Inside a small quadcopter something has to separate the battery from the electronics, hold two boards and brace the rotor frames. Origin at mid-body on the ground that the copter stands on; x aft, y right, z up; mm.

- Below: a cell bay, outer width 28.4, top at z 13.1.
- Each side: a frame panel at y ±18 pushes inward with about 2 N. Its feet end at z 13.1, bored 1.6 at (±12.1, ±16.1), for 8 mm screws into posts bored from z 9.9 down to z 5.5. Ribs start at x ±5.5, outside the bay. The motors' leads come in through the panel at x ±8, z 13.6, and rise to the flight board.
- Flight board, 0.8 thick, underside z 15.4: screws (−3.7, ±15.9); 1.3 holes at (−15.3, 1.6) and (6.8, −2).
- Video board, 0.8 thick, underside z 18.9: screws (0, ±15.5); 1.3 holes at (−14.3, 11.7) and (12.5, 11.7).
- A switch at (−19.3, 9.5), top z 9.1, is pushed up in use and needs backing.
- Two 1.3 mm battery wires at x 9, y 4.3 and 6.7, z 16.9 must not pull on their solder.
- Everything goes in from above but the battery, which slides into the bay from behind. Its plug and socket lie on the cell, from x 10 to 16 and y −6.7 to 5.3, up to z 15.8.
- 50,000 a year.

Nearly all the neighbours arrive from above or lie below, which suits a flat moulding with posts on one face and keys on the other. I use ABS and a 1.1 mm plate, thin enough for the screws to reach 3.7 mm into their posts. The plate reaches out to both panels, so it takes their inward push in its own plane. At x ±8 its sides are cut back to y ±14.5, where the motors' leads rise past them, and its rear edge ends at x 9.8, 0.2 mm ahead of the battery's plug and socket.

Two keys reach 1.5 mm below the plate, outside the bay and between the frames' ribs, and locate it before the screws go in. The lower edges are chamfered to lead it between the panels.

Each board rests on small posts, is placed by two 1.2 mm pins and held by two screws. The screw bosses of both boards merge in pairs, which stiffens the tall ones. A leg at the front reaches down to z 9.1 behind the switch. At the rear, three comb teeth stand beside the battery wires, but they only guide them: the slots are 1.2 mm wide at the foot and, with the draft, 1.26 mm at the wires, which squeezes them by only 0.04 mm, so with the comb alone a tug would reach the solder. A bead of silicone adhesive 3 mm long, from the solder to the teeth, therefore binds both wires to the flight board and the comb. I choose an alkoxy-curing grade, which doesn't corrode the copper as acetic and oxime grades can. The bead is laid from above once the flight board is screwed down, and stays below the teeth's tops at z 18.2, clear of the video board. It needs a day to cure before anyone pulls at the wires.

The part in FreeCAD (millimetres):

```python
"""Deck."""

import math

import FreeCAD as App
import Part
from FreeCAD import Vector

WALL = 1
FINE_DRAFT = 0.6  # ribs, bosses and deep walls
PLAY = 0.1
LEAD_IN = 0.3
ROTORS = [("front left", -1, -1, 17), ("front right", -1, 1, 172), ("rear right", 1, 1, 139), ("rear left", 1, -1, 28)]
QUARTERS = [(sx, sy) for _, sx, sy, _ in ROTORS]
PILOT_D, CLEAR_D, BOSS_D = 1.1, 1.6, 3.2
SHORT_SCREW = 5
PILOT_SPARE, PILOT_TAPER = 0.7, 0.05  # depth beyond the tip; a drafted pilot's mouth is wider by this much
BODY_X = 24  # half length
BODY_Y = 18  # half width over the chamfers
BELLY_Z = 4
FLOOR_Z = BELLY_Z + WALL
BEZEL_NECK_L = 1.2
CAMERA_W, CAMERA_L, CAMERA_RIB = 8, 3.4, 1  # the camera ahead of the bay, and the gap behind it
CAMERA_X = -BODY_X + BEZEL_NECK_L + WALL  # front face of the holder
CELL_W = 25
CELL_T = 7.5
CELL_SWELL = 0.6
BAY_Y, BAY_WALL = CELL_W / 2 + 0.5, 1.2
BAY_X = CAMERA_X + CAMERA_L + CAMERA_RIB + PLAY + WALL  # inner face of the front wall
BAY_TOP = FLOOR_Z + CELL_T + CELL_SWELL
SWITCH_L = 8.5
SWITCH_W = 3.7
SWITCH_H = 3.5
SWITCH_PITCH = 2.5
SWITCH_Z = FLOOR_Z + 0.6  # on a seat; the lever stands 1.4 out of the belly
SWITCH_Y = CAMERA_W / 2 + 2 * PLAY + WALL + SWITCH_L / 2
ARM_X = 8
COVER_W = 2.6
ROOT_RIB = 1.2
FRAME_SCREW_X, FRAME_SCREW_Y, FOOT_END = 12.1, 16.1, 13.8
DECK_T, DECK_FRONT, DECK_REAR, DECK_RAIL_Y = 1.1, BAY_X - WALL, 9.8, 10.4
DECK_TOP, DECK_KEY_H, REST_D, PIN_D = BAY_TOP + DECK_T, 1.5, 2.2, 1.2
BOARD_T = 0.8
BOARD_Y = 13.4
FLIGHT_Z = 15.4
VIDEO_Z = 18.9
FLIGHT_SCREWS, VIDEO_SCREWS = [(-3.7, -15.9), (-3.7, 15.9)], [(0, -15.5), (0, 15.5)]
FLIGHT_PINS, FLIGHT_RESTS = [(-15.3, 1.6), (6.8, -2)], [(-15.8, -8.8), (-15.8, 8.8), (7.2, -12.2), (7.2, 12.2)]
VIDEO_PINS, VIDEO_RESTS = [(-14.3, 11.7), (12.5, 11.7)], [(-14.3, -11.7), (12.5, -12.7)]
PIGTAIL_Y = 5.5
PIGTAIL_PITCH = 2.4
PIGTAIL_D = 1.3


def eased(prism, radius):
    """An upright prism with rounded corners and a lead-in around its underside."""
    prism = prism.makeFillet(radius, [e for e in prism.Edges if e.BoundBox.ZLength > 0.5])
    bottom = prism.BoundBox.ZMin
    return prism.makeChamfer(LEAD_IN, [e for e in prism.Edges if e.CenterOfMass.z < bottom + 0.01])


def rectangle(z, length, width, place):
    x, y = place
    corners = [Vector(x + sx * length / 2, y + sy * width / 2, z) for sx, sy in QUARTERS]
    return Part.makePolygon(corners + corners[:1])


def cylinders(z, diameter, height, places):
    return [Part.makeCylinder(diameter / 2, height, Vector(x, y, z)) for x, y in places]


def slot(z, start, end, diameter, height):
    a, b = Vector(*start, z), Vector(*end, z)
    along = (b - a).normalize() * (diameter / 2)
    across = Vector(-along.y, along.x, 0)
    wire = Part.Wire([
        Part.LineSegment(a + across, b + across).toShape(),
        Part.Arc(b + across, b + along, b - across).toShape(),
        Part.LineSegment(b - across, a - across).toShape(),
        Part.Arc(a - across, a - along, a + across).toShape(),
    ])
    return Part.Face(wire).extrude(Vector(0, 0, height))


def drafted_blocks(z, length, width, height, places):
    """Rectangular blocks going up or down from z, narrowing on their way."""
    inset = 2 * abs(height) * math.tan(math.radians(FINE_DRAFT))
    return [Part.makeLoft([rectangle(z, length, width, place),
                           rectangle(z + height, length - inset, width - inset, place)], True, True)
            for place in places]


def drafted_pegs(z, diameter, height, places):
    """Round pegs going up or down from z, narrowing on their way."""
    tip = diameter / 2 - abs(height) * math.tan(math.radians(FINE_DRAFT))
    pull = Vector(0, 0, 1 if height > 0 else -1)
    return [Part.makeCone(diameter / 2, tip, abs(height), Vector(x, y, z), pull) for x, y in places]


def all_corners(x, y):
    return [(sx * x, sy * y) for sx, sy in QUARTERS]


ear, key, wall = ARM_X + COVER_W / 2 + ROOT_RIB - 0.3, ARM_X - COVER_W / 2 - ROOT_RIB - PLAY, BAY_Y + BAY_WALL
key_y, leg_x = wall + WALL + PLAY, DECK_FRONT - PLAY - WALL / 2
side = [(DECK_FRONT, BOARD_Y), (-FOOT_END, BOARD_Y), (-FOOT_END, BODY_Y), (-ear, BODY_Y), (-ear, wall + 0.3),
        (ear, wall + 0.3), (ear, BODY_Y), (FOOT_END, BODY_Y), (FOOT_END, DECK_RAIL_Y), (DECK_REAR + 1, DECK_RAIL_Y), (DECK_REAR, DECK_RAIL_Y - 1)]
points = [Vector(x, y, BAY_TOP) for x, y in side + [(x, -y) for x, y in side[::-1]]]
plate = Part.Face(Part.makePolygon(points + points[:1])).extrude(Vector(0, 0, DECK_T))
deck = eased(plate, 0.4)  # leads it between the panels, and the cell under it
deck = deck.cut(cylinders(BAY_TOP, CLEAR_D, DECK_T, all_corners(FRAME_SCREW_X, FRAME_SCREW_Y)))

# keys between the frames' ribs, and the leg behind the switch
keys = []
for hand in (-1, 1):
    corner = Vector(-key, hand * (wall + key_y) / 2 - (WALL + PLAY) / 2, BAY_TOP - DECK_KEY_H)
    keys.append(eased(Part.makeBox(2 * key, WALL + PLAY, DECK_T + DECK_KEY_H, corner), 0.4))
deck = deck.fuse(keys)
leg_h = SWITCH_Z + SWITCH_H - DECK_TOP
leg = drafted_blocks(DECK_TOP, ROOT_RIB, SWITCH_L - 2, leg_h, [(leg_x - PLAY, SWITCH_Y)])
leg += drafted_blocks(DECK_TOP, SWITCH_W - WALL, ROOT_RIB, leg_h,
                      [(leg_x - (SWITCH_W - WALL) / 2, SWITCH_Y + SWITCH_PITCH / 2)])
leg.append(Part.makeBox(2 * WALL, SWITCH_L - 2, DECK_T,
                        Vector(DECK_FRONT + 0.4 - WALL, SWITCH_Y - (SWITCH_L - 2) / 2, BAY_TOP)))
deck = deck.fuse(leg).removeSplitter()

# bosses, rests and pins for the boards
bosses = [slot(BAY_TOP, flight, video, BOSS_D, FLIGHT_Z - BAY_TOP) for flight, video in zip(FLIGHT_SCREWS, VIDEO_SCREWS)]
boss_end = FLIGHT_Z + BOARD_T - SHORT_SCREW - PLAY
bosses += cylinders(boss_end, BOSS_D, BAY_TOP - boss_end, FLIGHT_SCREWS)
bosses += drafted_pegs(FLIGHT_Z, BOSS_D, VIDEO_Z - FLIGHT_Z, VIDEO_SCREWS)
deck = deck.fuse(bosses).removeSplitter()
pilots = cylinders(FLIGHT_Z - SHORT_SCREW, PILOT_D, SHORT_SCREW, FLIGHT_SCREWS)
pilots += drafted_pegs(VIDEO_Z, PILOT_D + PILOT_TAPER, -(SHORT_SCREW - BOARD_T + PILOT_SPARE), VIDEO_SCREWS)
deck = deck.cut(pilots)
supports = []
for z, rests, pins in ((FLIGHT_Z, FLIGHT_RESTS, FLIGHT_PINS), (VIDEO_Z, VIDEO_RESTS, VIDEO_PINS)):
    supports += drafted_pegs(DECK_TOP, REST_D, z - DECK_TOP, rests + pins)
    supports += cylinders(z, PIN_D, BOARD_T, pins)
    supports += [Part.makeCone(PIN_D / 2, PIN_D / 2 - LEAD_IN, LEAD_IN, Vector(x, y, z + BOARD_T)) for x, y in pins]
deck = deck.fuse(supports)

# a comb guides the pigtail (the battery wires) behind its solder joints; a bead of silicone adhesive holds it there
teeth = [(DECK_REAR - 0.6, PIGTAIL_Y + k * PIGTAIL_PITCH) for k in (-1, 0, 1)]
deck = deck.fuse(drafted_blocks(DECK_TOP, WALL + PLAY, PIGTAIL_PITCH - PIGTAIL_D + PLAY, VIDEO_Z - 0.7 - DECK_TOP, teeth))

result = deck.removeSplitter()
Part.show(result)
```
